Under a spray drone's body hangs a box with four pumps and a flow meter, 1.3 kg in all, exposed to splashes and hosing; 10,000 a year. From the box's centre at the body's flat underside (x right, y forward), the body takes screws at x ±114, y ±37; the pumps, 106 mm tall, with a 46 mm square head over the top 44 mm and a 40 mm round motor below it, stand at x ±25 and ±75, y 19, each on two M4 screws 24 mm apart across, with 13 mm outlets pointing forward 30 mm below the body. The meter, on two M4 screws 30 mm apart, stands at y −30 with a 19 mm stub downward; a sensor cable enters at y −6, a bracket screws on beneath at x ±37, y −40 and x 0, y 40, and the tank begins at y −59.

One open box can be both bracket and splash guard. The pumps are mounted in it on the bench, and the whole unit then goes up against the body on four ears.

It is moulded in PA6-GF30 with 2 mm walls and 1° of draft. At 216 × 106 mm it stays 6 mm clear of the tank, and 120 mm of depth takes the 106 mm pumps.

The pumps' outlets must pass the front wall. Notches open to the rim let them drop in from above, where closed holes would not. Core and cavity shut against each other in the notches, so these need no slide. But above each outlet an open notch, about 15 mm wide and 23.5 mm high, would let a hose's jet through to the pumps' motors, and the box alone would keep off splashes only in part. So the designer of the unit's seals is asked for a rubber plug for each notch, four to a box. It is 30 mm high, from the outlet's axis to the rim, and between its side grooves as wide as the notch, 14.3 mm at its foot and 15.6 mm at the top, with a 13 mm half-round hollow below that fits over the outlet's upper half, as a flat end would leave the corners beside it open. A groove 2 mm wide and 3 mm deep down each side takes the wall's edge, so overall the plug is 6 mm wider than the notch, 20.3 mm at its foot and 21.6 mm at the top. The plug is pushed down on to the outlet once the pump is in, and the body's underside then keeps it there. Round the outlet's lower half a slit of 0.5 to 1 mm stays open, but behind it stands the pump's head, not the motor.

Screws come up through the floor into the pumps and meter. Holes of 20 and 14 mm pass the meter's stub and the sensor cable. The bracket's screws need more grip than a 2 mm floor offers, so three bosses rise 10 mm inside, each tied to the nearest wall by a rib.

The model, in FreeCAD:

```python
"""Pump housing. z is up; the box's centre at the body's underside lies at (0, 163, 480)."""

import math
import FreeCAD as App
import Part
from FreeCAD import Vector

DRAFT = 1
SHELL = 2  # wall and floor
SIDES = (-1, 1)
FRAME_FLOOR = 480
HOUSING, HOUSING_Y, HOUSING_Z = (216, 106), 163, 360
HOUSING_EARS = [(s * 114, y) for s in SIDES for y in (126, 200)]
PUMP_XS, PUMP_Y, PUMP_PITCH, PORT_Z = (-75, -25, 25, 75), 182, 24, 450
GALLERY_Y = 133
METER_PITCH = 30
STUB_D = 19
BRACKET_EARS = [(-37, 123), (37, 123), (0, 203)]
LEVEL_HOLE = (0, 157)


def oblong(size, radius, at, z):
    """A rectangular wire centred at a place, its corners rounded if there is a radius."""
    dx, dy = size[0] / 2 - radius, size[1] / 2 - radius
    corners = [Vector(at[0] + sx * dx, at[1] + sy * dy, z) for sx, sy in ((1, 1), (-1, 1), (-1, -1), (1, -1))]
    if not radius:
        return Part.makePolygon(corners + corners[:1])
    arcs = [
        Part.ArcOfCircle(Part.Circle(c, Vector(0, 0, 1), radius), i * math.pi / 2, (i + 1) * math.pi / 2)
        for i, c in enumerate(corners)
    ]
    edges = []
    for i, arc in enumerate(arcs):
        edges.append(arc.toShape())
        edges.append(Part.LineSegment(arc.EndPoint, arcs[(i + 1) % 4].StartPoint).toShape())
    return Part.Wire(edges)


def drafted(size, radius, at, z0, z1, angle=DRAFT):
    """The oblong at z0, extruded to z1 and narrowing on the way."""
    inset = abs(z1 - z0) * math.tan(math.radians(angle))
    far_size = (size[0] - 2 * inset, size[1] - 2 * inset)
    far_radius = radius - inset if radius else 0
    return Part.makeLoft([oblong(size, radius, at, z0), oblong(far_size, far_radius, at, z1)], True, True)


def pegs(places, d, z0, z1, angle=DRAFT):
    """Round bosses or core pins, d across at z0 and narrowing toward z1."""
    height = abs(z1 - z0)
    tip = d / 2 - height * math.tan(math.radians(angle))
    along = Vector(0, 0, z1 - z0)
    if angle:
        return [Part.makeCone(d / 2, tip, height, Vector(x, y, z0), along) for x, y in places]
    return [Part.makeCylinder(d / 2, height, Vector(x, y, z0), along) for x, y in places]


def ear(x, y, width, thick):
    """A lug with a round end at (x, y), reaching in through the wall."""
    r = width / 2
    a, b = Vector(x, y - r, FRAME_FLOOR), Vector(x, y + r, FRAME_FLOOR)
    end = Part.Arc(a, Vector(x + math.copysign(r, x), y, FRAME_FLOOR), b).toShape()
    sides = Part.makePolygon([b, Vector(0.9 * x, y + r, FRAME_FLOOR), Vector(0.9 * x, y - r, FRAME_FLOOR), a])
    return Part.Face(Part.Wire([end] + sides.Edges)).extrude(Vector(0, 0, -thick))


def notch(x, y, depth):
    """A tapering cutter with rounded corners, from y toward -y."""
    points = [(x - 8, FRAME_FLOOR + 10), (x - 7, PORT_Z - 7), (x + 7, PORT_Z - 7), (x + 8, FRAME_FLOOR + 10)]
    profile = Part.makePolygon([Vector(px, y, pz) for px, pz in points + points[:1]])
    solid = Part.Face(profile).extrude(Vector(0, -depth, 0))
    return solid.makeFillet(6, [e for e in solid.Edges if abs(e.CenterOfMass.y - (y - depth / 2)) < 0.01])


def cupped(size, radius, at, z0, z1, angle, rounding):
    """A drafted body with the edges of its far face rounded."""
    body = drafted(size, radius, at, z0, z1, angle)
    return body.makeFillet(rounding, [e for e in body.Edges if abs(e.CenterOfMass.z - z1) < 0.01])


HOUSING_SCREWS = [(x + s * PUMP_PITCH / 2, PUMP_Y) for x in PUMP_XS for s in SIDES] + [(s * METER_PITCH / 2, GALLERY_Y) for s in SIDES]

floor = HOUSING_Z + SHELL
front = HOUSING_Y + HOUSING[1] / 2

housing = cupped(HOUSING, 12, (0, HOUSING_Y), FRAME_FLOOR, HOUSING_Z, DRAFT, 5)
housing = housing.fuse([ear(x, y, 12, 3) for x, y in HOUSING_EARS]).removeSplitter()
housing = housing.cut(cupped((HOUSING[0] - 2 * SHELL, HOUSING[1] - 2 * SHELL), 12 - SHELL, (0, HOUSING_Y), FRAME_FLOOR, floor, DRAFT, 5 - SHELL))

# notches for the pumps' outlets; a rubber plug closes each above its outlet
housing = housing.cut([notch(x, front + 1, 6) for x in PUMP_XS])

bosses = pegs(BRACKET_EARS, 7.6, floor - 1, floor + 10)
ribs = []
for x, y in BRACKET_EARS:
    wall_y = HOUSING_Y + math.copysign(HOUSING[1] / 2 - 3, y - HOUSING_Y)
    ribs.append(drafted((2, abs(wall_y - y)), 0, (x, (y + wall_y) / 2), floor - 0.1, floor + 9.5))
housing = housing.fuse(bosses).fuse(ribs).removeSplitter()

holes = pegs(HOUSING_SCREWS, 4.5, HOUSING_Z, floor, 0) + pegs(BRACKET_EARS, 2.9, HOUSING_Z, floor + 8, 0.5)
for place, d in (((0, GALLERY_Y), STUB_D + 1), (LEVEL_HOLE, 14)):
    holes += pegs([place], d, HOUSING_Z, floor, 0)
holes += pegs(HOUSING_EARS, 3.9, FRAME_FLOOR, FRAME_FLOOR - 3, 0)
housing = housing.cut(holes)

result = housing
Part.show(result)
```
